- Shuts one air or water line in the tool half of a robot tool changer when the halves part; up to 6.9 bar.
- Datum: the tool block's face, depths downwards.
- Bore: 14 mm to 0.8 deep, then a cone of 30° to the axis opening to 18.5 mm, then 18.5 mm straight.
- Opened by a fixed stem with a 10 mm flat head, which pushes it 3 mm down from the datum.
- Closed by a spring of 14 mm outside and 11.8 mm inside diameter, standing 30 mm deep and 20 mm long when shut, where it presses with 14 N.
- Soft seal: O-ring 12.5 x 1.5, which must not be washed out.
- Open flow section past the part: at least 40 mm².
- The poppet must stay centred by itself.
- 4,000 a year.

The poppet must guide itself in the bore and still let the fluid by. Hexagon bar does both: the corners, turned to 18.3 mm, run in the 18.5 mm bore, and the 16 mm flats leave 269 − 222 = 47 mm² for the flow. No slots or cross holes are needed, so at 4,000 a year it is one turning job. 303 stainless turns freely and stands water.

The 13.8 mm nose lies level with the block's face, where the stem meets it. Behind it, a 30° cone lands on the bore's cone and carries the closing force, so the O-ring is only squeezed and never crushed. That force is about 145 N at 6.9 bar: 189 mm² × 0.69 MPa = 130 N inside the ring's 15.5 mm sealing line, and 14 N from the spring.

The ring sits in a 1.6 mm groove behind a full 14.9 mm lip, which shields it from the stream; it is stretched onto a 13.2 mm root and bonded. At the back, the shoulder 10 mm deep meets the spring, and an 11.4 mm spigot centres it.

CAD program (build123d, mm):

```python
"""Poppet."""

import math
from build123d import *

def rise(length, angle):
    """What a cone's radius gains along a length."""
    return length * math.tan(math.radians(angle))


SEAT_ANGLE = 30
POPPET_D = 14
POPPET_MOUTH = 0.8
POPPET_ROOT_D = 13.2
POPPET_LIP_D = 14.9
POPPET_GROOVE_WIDTH = 1.6
POPPET_BACK_D = 16.4
POPPET_GUIDE_Z = -5
POPPET_ROOM_D = 18.5
POPPET_LENGTH = 10
POPPET_HEX = 16


def half_section(points):
    """The sketch to revolve, from (radius, z) corners."""
    with BuildSketch(Plane.XZ, mode=Mode.PRIVATE) as sketch:
        with BuildLine():
            Polyline(*points, close=True)
        make_face()
    return sketch.sketch


def poppet_seat(r):
    return -POPPET_MOUTH - (r - POPPET_D / 2) / rise(1, SEAT_ANGLE)


POPPET_R, POPPET_GUIDE_R, POPPET_LIP_Z = (POPPET_D - 0.2) / 2, (POPPET_ROOM_D - 0.2) / 2, poppet_seat(POPPET_LIP_D / 2)
POPPET_GROOVE = (POPPET_LIP_Z, POPPET_LIP_Z - POPPET_GROOVE_WIDTH)
POPPET_SECTION = [
    (0, 0), (POPPET_R - 0.3, 0), (POPPET_R, -0.3), (POPPET_R, poppet_seat(POPPET_R)), (POPPET_LIP_D / 2, POPPET_LIP_Z),
    *[(POPPET_ROOT_D / 2, z) for z in POPPET_GROOVE], (POPPET_BACK_D / 2, POPPET_GROOVE[1]), (POPPET_BACK_D / 2, POPPET_GUIDE_Z),
    (POPPET_GUIDE_R, POPPET_GUIDE_Z), (POPPET_GUIDE_R, -POPPET_LENGTH), (5.7, -POPPET_LENGTH), (5.7, -POPPET_LENGTH - 2), (5.2, -POPPET_LENGTH - 2.5),
    (0, -POPPET_LENGTH - 2.5)]

with BuildPart() as poppet:
    revolve(half_section(POPPET_SECTION), Axis.Z)
    with BuildSketch():
        RegularPolygon(POPPET_HEX / 2, 6, major_radius=False)
    extrude(amount=-2 * POPPET_LENGTH, mode=Mode.INTERSECT)

result = poppet.part
```
